Under the nose of a machinery skate, this guard keeps dirt and fingers from two motors and their pinions and holds two 50 x 50 x 10 mm fans that blow on the motors, 90 mm to either side of the centre line. Measured from the floor and the skate's turning axis, the motors lie crosswise on a line 198 mm ahead and 86 mm high, with 96 mm bodies and 104 mm square flanges; the 57 mm pinions sit on the same line, 229 to 259 mm out, two webs 10 mm thick offer lower edges 32 mm high at 219 mm to either side, side plates begin 282 mm out, the rollers turn from 142.5 mm ahead rearward, and the front wall, 277 mm ahead inside with 45 degree corners, ends 79 mm high. Keep 25 mm off the floor and let water drain; 300 a year.

The guard carries only two small fans, so 2 mm aluminium 5052 is enough. It is light to hold up from below while four M5 screws go into the webs' edges. It is cut by laser, folded and powder-coated.

The floor lies flat on those edges, 30 mm above the ground and 2 mm below the motor flanges. It ends 146 mm ahead of the axis, 3.5 mm short of the rollers.

In front the sheet rises at 51 degrees to 80.5 mm, just behind the front wall. That slope is 65 mm long, enough for a 50 mm fan, and it points the fans at the motors. Ring-shaped slots in front of each fan let air in.

At the sides the floor reaches 280 mm out, under the pinions. A flap at each corner folds up at 72 degrees in front of them. A shorter flap would leave a gap up to 19 mm wide beside the web and another of about 17 mm at the cut-off lower corner of the side plate, and the pinion's teeth turn some 30 mm behind both. A front that ended 200 mm out, short of the motor flange, would leave the corner ahead of the web open too. So the upper part of the front runs on past the web's nose, to 225 mm out, and the flap reaches from there to the side plate. Its rear edge follows the plate's front edge and cut-off corner, and steps down under the corner post. No gap there is wider than 6 mm, which keeps fingers out. The front is folded first, then the flaps.

Eleven slots of 50 x 6 mm in the floor let out air and water.

CAD program (CadQuery, mm):

```python
"""Motor guard. Closes the nose from below and carries the fans; its two flaps keep fingers from the pinions."""

import math
import cadquery as cq

CLEAR = {3: 3.4, 4: 4.5, 5: 5.5, 6: 6.6, 8: 9, 10: 11}
NOSE_Y = -282
NOSE_HALF = 221
SKIRT_LOW = 79
GEAR_WEB_X = 219
GEAR_WEB_LOW = 32
MOTOR_AT = (-198, 86)  # y and z; the flange clears the front tread by 3.5
SHEET, BEND_R = 2, 2
SKIRT_INSET = 3
SKIRT_Y = NOSE_Y + SKIRT_INSET
SKIRT_HALF = NOSE_HALF - SKIRT_INSET * math.tan(math.radians(22.5))
FAN_X = 90
FAN_UP = 34
FAN_PITCH = 40
GRILLE_RADII = (9, 15, 21)
GRILLE_SLOT = 4
GUARD_HALF, GUARD_REAR, GUARD_KNEE, GUARD_SLOPE = 200, -146, -235, 51  # under the motors
GUARD_LOW, GUARD_TOP = GEAR_WEB_LOW - SHEET, SKIRT_LOW + 1.5  # it reaches up behind the skirt, and backs it
GUARD_EAR, GUARD_SLOT, GUARD_SLOTS, GUARD_SLOT_PITCH = 280, (50, 6), 11, 20
FLAP_SLOPE, FLAP_KNEE, FLAP_FOOT, FLAP_HEAD = 72, 19.5, (31, 112), 4  # before each pinion; measured from and along the corner face
FLAP_NOSE, FLAP_REAR = (22, 30), ((103, 26), (107, 49), (98, 49))  # along the face and up the flap: by the web's nose; round the side plate's front edge and under the corner post
CHEEK_UP, CHEEK_FOOT, CHEEK_HEAD = 31, 225, 217  # from so far up the slope, the front runs on past the web's nose; its reach there and at the top
GUARD_SCREW_YS = (MOTOR_AT[0] - 24, MOTOR_AT[0] + 24)


def polar(r, angle):
    return r * math.cos(math.radians(angle)), r * math.sin(math.radians(angle))


def both_halves(half):
    """An outline that is symmetric about x = 0, from its half on +x."""
    return [*half, *[(-x, y) for x, y in reversed(half)]]


def on_wing(side, along, inward=0):
    """A point in plan, measured along a corner face of the skirt from its front bend."""
    return side * (SKIRT_HALF + (along - inward) / math.sqrt(2)), SKIRT_Y + (along + inward) / math.sqrt(2)


GUARD_SCREWS = [(s * GEAR_WEB_X, y) for s in (-1, 1) for y in GUARD_SCREW_YS]


def bent_section(plane, knee, slope, length, end):
    """Section of the sheet, flat from its end to the knee and bent up the slope from there."""
    ahead, up = polar(1, slope)
    outer = BEND_R + SHEET
    middle = knee + outer * math.tan(math.radians(slope / 2))

    def on_bend(r, turn):
        dx, dy = polar(r, -90 - turn)
        return middle + dx, GUARD_LOW + outer + dy

    tip = (knee - ahead * length, GUARD_LOW + up * length)
    return (
        cq.Workplane(plane)
        .moveTo(end, GUARD_LOW)
        .lineTo(*on_bend(outer, 0))
        .threePointArc(on_bend(outer, slope / 2), on_bend(outer, slope))
        .lineTo(*tip)
        .lineTo(tip[0] + up * SHEET, tip[1] + ahead * SHEET)
        .lineTo(*on_bend(BEND_R, slope))
        .threePointArc(on_bend(BEND_R, slope / 2), on_bend(BEND_R, 0))
        .lineTo(end, GUARD_LOW + SHEET)
        .close()
    )


def across_wing(side, along):
    """Square to one of the corner faces, with its x pointing in and its y up from the floor."""
    return cq.Plane(origin=(*on_wing(side, along), 0), xDir=(-side, 1, 0), normal=(1, side, 0))


def fan_plane(side):
    """On the outside of the motor guard's sloping front, with its z pointing out and its y up the slope."""
    ahead, up = polar(1, GUARD_SLOPE)
    return cq.Plane(
        origin=(side * FAN_X, GUARD_KNEE - ahead * FAN_UP, GUARD_LOW + up * FAN_UP),
        xDir=(1, 0, 0),
        normal=(0, -up, -ahead),
    )


def vent_slots(plane):
    slots = cq.Workplane(plane)
    for r in GRILLE_RADII:
        web = math.degrees((GRILLE_SLOT + 2) / r)
        inner, outer = r - GRILLE_SLOT / 2, r + GRILLE_SLOT / 2
        for start in (45, 135, 225, 315):
            a, b = start + web / 2, start + 90 - web / 2
            slots = (
                slots.moveTo(*polar(outer, a))
                .threePointArc(polar(outer, start + 45), polar(outer, b))
                .tangentArcPoint(polar(inner, b), relative=False)
                .threePointArc(polar(inner, start + 45), polar(inner, a))
                .tangentArcPoint(polar(outer, a), relative=False)
                .close()
            )
    return slots


rise, leg, ear_y = GUARD_TOP - GUARD_LOW, 2 * (SHEET + BEND_R), GUARD_KNEE + 6
front = rise / math.sin(math.radians(GUARD_SLOPE))
(out, up), slant = polar(1, FLAP_SLOPE), rise / math.sin(math.radians(FLAP_SLOPE))
x, y = on_wing(1, FLAP_FOOT[0], FLAP_KNEE + leg)

guard = bent_section(cq.Plane.named("YZ"), GUARD_KNEE, GUARD_SLOPE, front, GUARD_REAR).extrude(GUARD_HALF, both=True)
ears = (
    cq.Workplane("XY", origin=(0, 0, GUARD_LOW))
    .polyline(both_halves([(GUARD_HALF, ear_y), (x, y), (GUARD_EAR, y + GUARD_EAR - x), (GUARD_EAR, GUARD_REAR)]))
    .close()
    .extrude(SHEET)
    .edges("|Z")
    .edges(">Y")
    .fillet(5)
)
guard = guard.union(ears)

for s in (-1, 1):
    knee = bent_section(across_wing(s, sum(FLAP_FOOT) / 2), FLAP_KNEE, FLAP_SLOPE, leg, FLAP_KNEE + leg).extrude(
        (FLAP_FOOT[1] - FLAP_FOOT[0]) / 2, both=True
    )
    flap_plane = cq.Plane(
        origin=(*on_wing(s, 0, FLAP_KNEE), GUARD_LOW),
        xDir=(1, s, 0),
        normal=(s * up, -up, -out * math.sqrt(2)),
    )
    flap_outline = [(FLAP_FOOT[0], leg), (FLAP_FOOT[1], leg), *FLAP_REAR, (FLAP_REAR[-1][0], slant), (FLAP_HEAD, slant), FLAP_NOSE]
    flap = (
        cq.Workplane(flap_plane)
        .polyline([(s * along, high) for along, high in flap_outline])
        .close()
        .extrude(-SHEET)
        .edges(cq.selectors.ParallelDirSelector(flap_plane.zDir))
        .edges(">Z")
        .fillet(3)
    )
    # the front's cheek, ahead of the web
    cheek_outline = [(GUARD_HALF, CHEEK_UP), (CHEEK_FOOT, CHEEK_UP), (CHEEK_HEAD, front), (GUARD_HALF, front)]
    cheek = (
        cq.Workplane(fan_plane(s))
        .polyline([(s * (reach - FAN_X), high - FAN_UP) for reach, high in cheek_outline])
        .close()
        .extrude(-SHEET)
    )
    fan_holes = (
        vent_slots(fan_plane(s))
        .rarray(FAN_PITCH, FAN_PITCH, 2, 2)
        .circle(CLEAR[4] / 2)
        .extrude(-SHEET)
    )
    guard = guard.union(knee).union(flap).union(cheek).cut(fan_holes)

screw_holes = cq.Workplane("XY", origin=(0, 0, GUARD_LOW)).pushPoints(GUARD_SCREWS).circle(CLEAR[5] / 2).extrude(SHEET)
floor_slots = (  # vents and drains
    cq.Workplane("XY", origin=(0, (GUARD_KNEE + GUARD_REAR) / 2, GUARD_LOW))
    .rarray(GUARD_SLOT_PITCH, 1, GUARD_SLOTS, 1)
    .slot2D(*GUARD_SLOT, 90)
    .extrude(SHEET)
)
result = guard.cut(screw_holes).cut(floor_slots)
```
